Hinge pin for a robot's elbow, whose head shows as the crown of one cheek. Quantity: 80 a year. Distances in mm run along the hinge from the elbow's centre; "head side" is positive.

The arm's fork has inner faces at ±4.6, and 8.3 diameter seats with floors at ±5.8, open to a bright domed cheek that ends at 8.8. Its hole is 5 on the head side and 3 on the other. A forearm bush, 5.05 bore, sits at 3.7 to 4.55.

On the other side a mitre gear fills −2.2 to −4.6. It has a 3.03 D bore with its flat 1.015 off axis, and must be held to the pin and pulled against the fork. An M2 nut on a spring washer, starting at −6.6, pulls with about 130 N; this joint slips at 0.1 N m. A second gear's nose turns 2.2 from the axis, at the centre.

The pin must locate a gear, carry a bush and look finished, all on one axis. I turn it from 7075-T6, mill one flat and plate it with nickel.

From the head inward, the 8.2 mm crown is domed to continue the cheek. Its underside stops 0.2 mm above the seat's floor, so the nut's pull does not end there. A 4.96 mm journal runs in fork and bush. The middle is 3.8 mm thick, which clears the second gear's nose by 0.3 mm.

At −2.2 a shoulder steps down to 2.96 mm and pushes on the mitre gear. The nut therefore squeezes the gear against the fork, which is where the joint slips. A flat 1 mm off the axis keys the gear to the pin.

The M2 end has 2.1 mm of thread behind a 1.45 mm relief. That is the weakest section: 130 N over 1.65 mm² is 79 MPa in tension. Even if the whole slip torque of 0.1 N m passed through it, that would add 167 MPa in shear, still within 7075.

CAD program (CadQuery, mm):

```python
"""Elbow pin. Its head is the crown of one cheek. A flat keys the fixed mitre gear to it."""

import cadquery as cq

CHEEK_FACE = 8.8
CHEEK_END = 9.3
PLUG_D, PLUG_FLOOR = 8.2, 5.8  # the hinge pin's head and its nut lie flush in the cheeks
JOURNAL_D = 5
MITRE_NOSE = 2.2
MITRE_BACK = 3.6
MOTOR_SHAFT_D = 3
MOTOR_FLAT = 1

BUSH_IN = MITRE_BACK + 0.1
PLUG_FOOT = PLUG_FLOOR + 0.2
PIN_STEP = PLUG_FLOOR + 0.4
PIN_TIP = CHEEK_END - 0.1
ELBOW_PIN_OUTSIDE = [  # M2 end, seat of the mitre gear, shoulder, journal
    (0, -PIN_TIP),
    (0.75, -PIN_TIP),
    (1, -PIN_TIP + 0.25),
    (1, -PIN_STEP),
    (MOTOR_SHAFT_D / 2 - 0.02, -PIN_STEP),
    (MOTOR_SHAFT_D / 2 - 0.02, -MITRE_NOSE),
    (1.9, -MITRE_NOSE),
    (1.9, BUSH_IN - 0.1),
    (JOURNAL_D / 2 - 0.02, BUSH_IN + 0.1),
    (JOURNAL_D / 2 - 0.02, PLUG_FOOT),
    (PLUG_D / 2 - 0.3, PLUG_FOOT),
    (PLUG_D / 2, PLUG_FOOT + 0.3),
    (PLUG_D / 2, CHEEK_FACE),
]
RELIEF_D, RELIEF_W = 1.45, 0.9  # behind the thread

pin = (
    cq.Workplane("XZ")
    .polyline(ELBOW_PIN_OUTSIDE)
    .radiusArc((1, CHEEK_END), -16)
    .lineTo(0, CHEEK_END)
    .close()
    .revolve(360, (0, 0, 0), (0, 1, 0))
)

relief = (
    cq.Workplane("XY", origin=(0, 0, -PIN_STEP - RELIEF_W))
    .circle(3 / 2)
    .circle(RELIEF_D / 2)
    .extrude(RELIEF_W)
)

flat = cq.Workplane("XY", origin=(0, MOTOR_FLAT, -PIN_STEP)).box(
    10, 5 - MOTOR_FLAT, PIN_STEP - MITRE_NOSE, centered=(True, False, False)
)

result = pin.cut(relief).cut(flat)
```
